Three short legs hold up a beam under a bed's slats. The beam is 44 mm wide, and its underside is 345 mm above a hard floor. Two 5 x 100 mm screws come down through the beam into each leg, 12.5 mm either side of the leg's centre along the beam, and reach 40 mm in.

When a heavy person kneels near the bed's end, the overhanging beam puts about 1,700 N on the end leg. A lower bed rolls up beside the legs and stops 32 mm from the beam's centre line, so nothing may stand further out than that on its side.

The legs are out of sight in a dry room. Make all three the same: 9,000 a year.

The load is small for any sensible piece of wood, so the screws and the room set the size. I take pine, 60 mm along the beam and 44 mm across it. At 1,700 N the pressure is 1,700 / 2,640 = 0.6 MPa.

Across the beam, 44 mm matches its width and leaves 10 mm to the parked lower bed. Along the beam, 60 mm leaves each screw 17.5 mm from the nearest edge, more than three diameters, so the end is unlikely to split.

The grain runs upright. Screws hold less well in end grain, but here they only locate the leg, since the load presses the joint shut. Their two pilots are 3.4 mm wide and 40 mm deep. The leg is sawn square to 345 mm from planed stock and drilled in one end. Its long edges are rounded to 3 mm.

The part in FreeCAD (millimetres):

```python
"""Bearer leg, drawn lying down: its top is the +x end, y runs along the beam and z across it."""

import FreeCAD as App
import Part
from FreeCAD import Vector

ARRIS = 3
LEDGE_TOP = 405
BEARER_W, BEARER_H, BEARER_SCREW_Y = 44, 60, 12.5  # the beam's width and height, which the leg's section shares, and its screws' offset
BEARER_LEG_L = LEDGE_TOP - BEARER_H
PILOT_5 = 3.4
LEG_PILOT_DEPTH = 40
SIDES = (-1, 1)
BEARER_LEG_PILOTS = [(s * BEARER_SCREW_Y, BEARER_W / 2) for s in SIDES]


def drill(part, x, points, d, depth):
    """Holes into the +x end of the part that is being built."""
    holes = [Part.makeCylinder(d / 2, depth, Vector(x, y, z), Vector(-1, 0, 0)) for y, z in points]
    return part.cut(holes)


def timber(length, width, depth, radius=ARRIS):
    """Planed wood with eased edges, along x, lying on z = 0."""
    box = Part.makeBox(length, width, depth, Vector(-length / 2, -width / 2, 0))
    along_x = [e for e in box.Edges if e.BoundBox.XLength > length / 2]
    return box.makeFillet(radius, along_x)


length = BEARER_LEG_L

leg = timber(length, BEARER_H, BEARER_W)
leg = drill(leg, length / 2, BEARER_LEG_PILOTS, PILOT_5, LEG_PILOT_DEPTH)

result = leg
Part.show(result)
```
